Design the green field that shows through a breaker's window when a pole is open. It rides on the red carrier.

Datum: the carrier's pivot O and its flat face A; angles run anticlockwise from +X, with the breaker open.

- A 1.5 mm pin stands 2.8 mm out of A, 10.2 mm from O at 85.5 degrees. Below A the carrier has a boss of 1.6 mm radius round it. Left of the boss the carrier's edge runs along Y = 10, out to X = -1.6.
- The carrier's rim has a radius of 11.8 mm up to 85.5 degrees. Its red field covers the rim from 57 to 78 degrees, out to 12.7 mm and 3.5 mm below A.
- The window spans X = -2.1 to +0.5, and runs from 4.2 mm below A to 1.8 mm above it.
- The housing clears a radius of 13.1 mm. Its side wall is 3.3 mm above A, and the latch works 5 mm below A.

Closing turns the carrier at least 23 degrees anticlockwise, and green must then be out of sight. Opening is a sharp blow; the piece must not come off. 600,000 a year.

Green on a red carrier means a second moulding, here in PBT-GF30 V0.

A 1.1 mm plate lies on face A. Its hub, 1.6 mm in radius, rises to 3.1 mm above A. The side wall is only 0.2 mm further, so the flag can't leave the pin even if its press fit, a 1.485 mm bore on 1.5 mm, loosens.

The visible field is a 0.9 mm skirt reaching 3.5 mm below A, as deep as the red one. It follows the rim from 78 to 85.5 degrees, then wraps the boss for about a quarter turn. Should the press fit loosen, the rim keeps the flag from turning clockwise on its pin; the other way, the wrap's end meets the carrier's edge, 0.17 mm below it, after about 4 degrees. The skirt's outside radius of 12.7 mm leaves 0.4 mm to the housing.

With the carrier turned 23 degrees, the skirt ends at X = -2.4, just past the window. The plate's round end still reaches X = -0.7, so a window that runs to 1.8 mm above A leaves a green spot 1.4 mm long in sight: a shortfall. The hub shows too, to X = -1.6, and trimming it out of sight would leave only 0.4 mm of wall beside the pin. So the housing's designer is asked to end the window 0.5 mm below A, which makes it 2.3 mm shorter. The 13.1 mm clearance inside must keep its full depth, because the plate turns in it. Plate and hub then lie under the housing, and 3 mm of the skirt's depth still shows when open. The flag is drawn for that shorter window and meets the brief only with it.

The part in OpenSCAD (millimetres):

```openscad
// Flag. The origin is on the carrier's pivot, 4.2 mm below face A; Z points out of A.

$fn = 180;
eps = 0.01;

POLE = 18;
WALL = 1.5;
DRAFT = 0.5;
SIDE = POLE / 2;
FLOOR = SIDE - WALL;
SMALL_PIN_D = 1.5;
PLAY = 0.2;
TIGHT = 0.015;
CARRIER_Z = [1.8, 4.2];
FLAG_Z = 5.3;
LATCH_PIN_R = 10.2;
LATCH_PIN_ANGLE = 85.5;
LATCH_BOSS_R = 1.6;
FLAG_T = 0.9;
ON_FIELD = [57, 78];
FIELD_Z = 0.7;
FLAG_R = LATCH_PIN_R + LATCH_BOSS_R + FLAG_T;

module at_latch_pin() {
    rotate(LATCH_PIN_ANGLE) translate([LATCH_PIN_R, 0]) children();
}

// A part of a ring, between two angles.
module band(inner, outer, start, end, steps = 8) {
    function arc(r, from, to) =
        [for (i = [0:steps]) let (a = from + (to - from) * i / steps) r * [cos(a), sin(a)]];
    polygon(concat(arc(outer, start, end), arc(inner, end, start)));
}

// A curved wall that hangs from Z = 0 and narrows by DRAFT, also at its far end.
// It starts a little before angle 0, to overlap its neighbour.
module drafted_band(inner, outer, angle, height) {
    lap = 0.1;
    spare = 5;
    inset = height * tan(DRAFT);
    difference() {
        rotate(-lap)
            rotate_extrude(angle = angle + lap + spare)
                polygon([
                    [inner, 0], [outer, 0],
                    [outer - inset, -height], [inner + inset, -height]
                ]);
        rotate(angle) rotate([-DRAFT, 0, 0])
            translate([0, 0, -height - 1]) cube([outer + 1, 2, height + 2]);
    }
}

module flag() {
    difference() {
        union() {
            translate([0, 0, CARRIER_Z[1]])
                linear_extrude(FLAG_Z - CARRIER_Z[1]) {
                    at_latch_pin() circle(LATCH_BOSS_R + FLAG_T);
                    band(LATCH_PIN_R, FLAG_R, ON_FIELD[1], LATCH_PIN_ANGLE);
                }
            // the side wall shuts the flag in by this hub
            at_latch_pin() translate([0, 0, FLAG_Z - eps])
                cylinder(
                    h = FLOOR - PLAY - FLAG_Z + eps,
                    r1 = LATCH_BOSS_R + eps * tan(DRAFT),
                    r2 = LATCH_BOSS_R - (FLOOR - PLAY - FLAG_Z) * tan(DRAFT)
                );
        }
        at_latch_pin() translate([0, 0, CARRIER_Z[1] - eps])
            cylinder(h = FLOOR - CARRIER_Z[1] + eps, d = SMALL_PIN_D - TIGHT);
    }
    // the field that shows when off
    translate([0, 0, CARRIER_Z[1]]) {
        rotate(LATCH_PIN_ANGLE) mirror([0, 1, 0])
            drafted_band(FLAG_R - FLAG_T, FLAG_R,
                         LATCH_PIN_ANGLE - ON_FIELD[1], CARRIER_Z[1] - FIELD_Z);
        at_latch_pin()
            drafted_band(LATCH_BOSS_R, LATCH_BOSS_R + FLAG_T,
                         180 - LATCH_PIN_ANGLE, CARRIER_Z[1] - FIELD_Z);
    }
}

flag();
```
